The harness of a palletizing arm rises through the middle of its oil-filled swing gearbox, and this part keeps the oil away from the cables while it turns ±170° with the frame above, at up to 110°/s. Measured down from the top of a flat Ø94 mm boss on the frame, which has four M5 threads on an 82 mm circle, it locates in a Ø70 mm bore 32 mm deep; it then runs in a fixed 70 × 90 × 10 mm lip seal that lies 209 to 219 mm down, below which a Ø78 mm passage stays open to 242 mm. Five cables and an air hose, 45 mm across together, pass inside and are gripped at the top by a 60 mm grommet, and 1,000 parts are needed a year.

The seal and the frame's bore both ask for 70 mm, so one plain diameter of 69.95 mm serves both. I turn it from thick 6061-T6 tube and hard-anodise it, which gives the seal's lip a hard track. A coat 0.05 mm thick grows outward by half, and would fill the bore's 0.05 mm of play, so I turn that diameter to 69.90 mm and the coat brings it to 69.95. The track is then polished without feed to Ra 0.2 to 0.8 µm, since the spiral left by turning would pump oil past the lip.

The 60 mm bore takes the grommet and leaves 15 mm beyond the 45 mm bundle. That makes the wall 5 mm. Below the flange the tube is 232 mm long, so it passes the seal by about 13 mm and still ends inside the open passage.

A Ø94 × 6 mm flange covers the boss, with four 5.5 mm holes over its threads. Flange sealant between the two stops the oil that creeps up round the tube. Chamfers of 1.5 mm take the sharp edge off both mouths, where cables could rub. Outside the lower end the same chamfer would be too steep and too small to lead the tube safely through the seal's lip, which it meets from the oil side: it would take 3 mm off the diameter at 45°, where seals for a 70 mm shaft ask for about 4 mm at 15 to 30°. So that one is 2 mm deep and 5 mm long, which takes off 4 mm at about 22° and begins about 8 mm below the seal, clear of the lip's track.

The model, in CadQuery:

```python
"""Cable tube."""

import cadquery as cq

PLAY = 0.05
CLEARANCE = 5.5  # M5
START, END = -232, 6
TUBE_D, FLANGE_D, BORE_D = 70 - PLAY, 94, 60
EDGE = 1.5
BOLT_CIRCLE, BOLT_COUNT, BOLT_FIRST = 82, 4, 70
SEAL_LEAD = (2, 5)  # the chamfer that leads the lower end through the seal's lip: its depth and length


def make_cable_tube():
    r, flange_r, bore_r = TUBE_D / 2, FLANGE_D / 2, BORE_D / 2
    deep, long = SEAL_LEAD
    profile = [
        # outside, upwards
        (r - deep, START),
        (r, START + long),
        (r, 0),
        (flange_r - EDGE, 0),
        (flange_r, EDGE),
        (flange_r, END - EDGE),
        (flange_r - EDGE, END),
        # bore, downwards
        (bore_r + EDGE, END),
        (bore_r, END - EDGE),
        (bore_r, START + EDGE),
        (bore_r + EDGE, START),
    ]
    return (
        cq.Workplane("XZ")
        .polyline(profile)
        .close()
        .revolve(360, (0, 0, 0), (0, 1, 0))
        .faces(">Z")
        .workplane(origin=(0, 0, END))
        .polarArray(BOLT_CIRCLE / 2, BOLT_FIRST, 360, BOLT_COUNT)
        .hole(CLEARANCE)
    )


result = make_cable_tube()
```
